The lower end of a micropipette carries the disposable tip and the piston's fixed seal. Sizes in mm, heights from the nose's end.

- Nose: 3.1 across, widening 0.07 per mm over 8. Tips seat 5 deep, airtight, with up to 30 N.
- A 0.603 rod, its point moving between 18 and 6.25, runs through an O-ring 0.6×1 at 20, squeezed 10–20%. At most 20 µL of air below the ring.
- Above the ring: a support, 2.2 across to 23.6, then 3; a 3 spring; a 4.3 bush whose 6.8 flange rests at 90.5; a 7.2 piston holder up to 132.4.
- Mounting: M12×1 thread, 8 deep from 112.5, then a 10.9 socket to 134. Handle's rim: 102.5.
- Surrounding ejector sleeve, sliding 7 down, bored 4.1 at 7, 5.1 at 20, 5.9 at 36, 6.8 at 79.5, 14.6 at 103.7.
- Meets sample vapour; removed for autoclaving at 121 °C. 50,000 yearly.

Steam at 121 °C and sample vapour call for a heat-resistant, inert plastic, so the cone is moulded in PVDF. The mould parts at the flange, which leaves no seam on the taper where the tip seals.

The ring sits in a 2.35 mm bore. Beside the rod that leaves (2.35 - 0.603)/2 = 0.87 mm for the 1 mm cord, a squeeze of 13%.

The air passage is 1.2 mm across at both ends and 1.0 at 10 mm, where two core pins meet. It clears the rod by 0.2 mm a side and holds about 0.95 × 19.6 = 19 µL.

Outside, the body keeps about 0.2 mm from the ejector sleeve over most of its length. At the tip's mouth the section is 8.4 mm², so 30 N gives 3.6 MPa. A crooked push on so long a cone is to be tested.

An 11 mm hexagon stands 4 mm out of the handle for a spanner.

CAD program (CadQuery, mm):

```python
"""Tip cone. Above its thread a spigot leads it into the frame and guides the piston holder."""

from math import radians, tan
import cadquery as cq

DRAFT = 0.6
TAPER = tan(radians(DRAFT))
FRAME_Z = 112.5
FRAME_BORE_R = 5.45
NOSE_D, NOSE_TAPER, NOSE_L, NOSE_EDGE = 3.1, 0.07, 8, 0.3
CONE_D, CONE_THREAD, CONE_TOP = 12, 7, 132.5  # M12 x 1
CONE_HEX, CONE_HEX_Z, CONE_FLANGE_Z, CONE_FLANGE_R = 11, 98.5, 110, 7.1
AIR_R = 0.6
SEAL_Z = 20
SEAL_R = 1.175
SUPPORT_D = 3
BUSH_STEP = 90.5
BUSH_R = 3.4
BUSH_SPIGOT_R = 2.15
HOLDER_R = 3.6
CONE_BODY = [(2.35, 20), (2.75, 36), (3.2, 80.5), (4.7, 90), (5.2, CONE_HEX_Z), (5.2, CONE_FLANGE_Z)]  # radius and height


def profile(*points):
    """A closed outline in the XZ plane, to be revolved."""
    return cq.Workplane("XZ").polyline(points).close()


thread_top, spigot = FRAME_Z + CONE_THREAD, FRAME_BORE_R - 0.15
outside = [(NOSE_D / 2, 0), ((NOSE_D + NOSE_TAPER * NOSE_L) / 2, NOSE_L), *CONE_BODY, (CONE_FLANGE_R - 0.05, CONE_FLANGE_Z), (CONE_FLANGE_R, FRAME_Z),
           (CONE_D / 2, FRAME_Z), (CONE_D / 2, thread_top), (spigot, thread_top), (spigot - (CONE_TOP - thread_top) * TAPER, CONE_TOP)]
inside = [(HOLDER_R + 0.5, CONE_TOP), (BUSH_R + 0.15, BUSH_STEP), (BUSH_SPIGOT_R + 0.15, BUSH_STEP), (SUPPORT_D / 2 + 0.1, SEAL_Z + 3.5),
          (SEAL_R, SEAL_Z + 2.6), (SEAL_R, SEAL_Z + 0.17), (AIR_R, SEAL_Z - 0.4), (AIR_R - 0.1, SEAL_Z / 2), (AIR_R, 0)]

# it stands out of the handle for a spanner
hexagon = (
    cq.Workplane("XY", origin=(0, 0, CONE_HEX_Z))
    .polygon(6, CONE_HEX - 2 * (CONE_FLANGE_Z - CONE_HEX_Z) * TAPER, circumscribed=True)
    .workplane(offset=CONE_FLANGE_Z - CONE_HEX_Z)
    .polygon(6, CONE_HEX, circumscribed=True)
    .loft(ruled=True)
    .rotate((0, 0, 0), (0, 0, 1), 30)
)

cone = (
    profile((0, 0), *outside, (0, CONE_TOP))
    .revolve(360, (0, 0, 0), (0, 1, 0))
    .edges("<Z")
    .fillet(NOSE_EDGE)
    .union(hexagon)
    .cut(profile((0, CONE_TOP), *inside, (0, 0)).revolve(360, (0, 0, 0), (0, 1, 0)))
)

result = cone
```
